The catch that holds a pruner shut hangs in a slot at the rear end of its aluminium handle. This is the pin it swings on.

The handle's end is 11 mm across there, measured between two flat seats of 9.2 mm diameter, with a 3 mm hole through both walls. In the slot between them are the moulded catch, 3.6 mm thick with a 3.2 mm eye, and a light spring washer that holds the catch by friction. The pin must not squeeze the slot shut, or the catch will jam.

The tool's springs pull on the catch with only a few newtons, and a thumb swings it through 97°. It never has to come apart. Rain and soil get in. 100,000 a year, as cheap as possible.

Since it never comes apart, a rivet does the job with one piece. The load is a few newtons, so strength doesn't decide anything; the steel only has to form easily. C10C is cold headed, nickel plated and left soft.

The domed head, 6 mm across and 1.8 mm high, sits in one seat. The 2.9 mm shank passes the 3 mm hole and leaves the catch's eye 0.3 mm of play.

The tail is spun over to a flat head, 4.5 mm across and 1 mm high with a rounded rim, which is one and a half times the hole. The grip between the heads is 11 mm, the full width between the seats. Spinning forms the tail with little push along the pin, so the walls aren't driven together on the catch, and the washer alone sets the friction.

The model, in CadQuery:

```python
"""Latch rivet."""

import math

import cadquery as cq

LATCH_D = 3
LOOSE_PLAY = 0.1
TAIL_W = 11
LATCH_HEAD = (6, 1.8)
RIVET_TAIL = 1
PIN_CHAMFER = 0.6


def domed_pin(shank, head, length):
    """A headed pin: the head stands on z = 0, the shank points down."""
    r, (across, high) = shank / 2, head
    rise = high - high / 4
    dome_r = ((across / 2) ** 2 + rise**2) / (2 * rise)
    half = math.asin(across / 2 / dome_r) / 2
    dome_mid = (dome_r * math.sin(half), high - dome_r * (1 - math.cos(half)))
    return (
        cq.Workplane("XZ")
        .moveTo(0, high)
        .lineTo(0, -length)
        .lineTo(r, -length)
        .lineTo(r, 0)
        .lineTo(across / 2, 0)
        .lineTo(across / 2, high / 4)
        .threePointArc(dome_mid, (0, high))
        .close()
        .revolve(360, (0, 0, 0), (0, 1, 0))
        .faces("<Z")
        .edges()
        .chamfer(PIN_CHAMFER)
    )


hole = LATCH_D
head = LATCH_HEAD
grip = TAIL_W

pin = (
    cq.Workplane("XY", origin=(0, 0, -grip - RIVET_TAIL))
    .circle(0.75 * hole)
    .extrude(RIVET_TAIL)
    .faces("<Z")
    .edges()
    .fillet(RIVET_TAIL / 2)
    .union(domed_pin(hole - LOOSE_PLAY, head, grip + RIVET_TAIL / 2))
)

result = pin
```
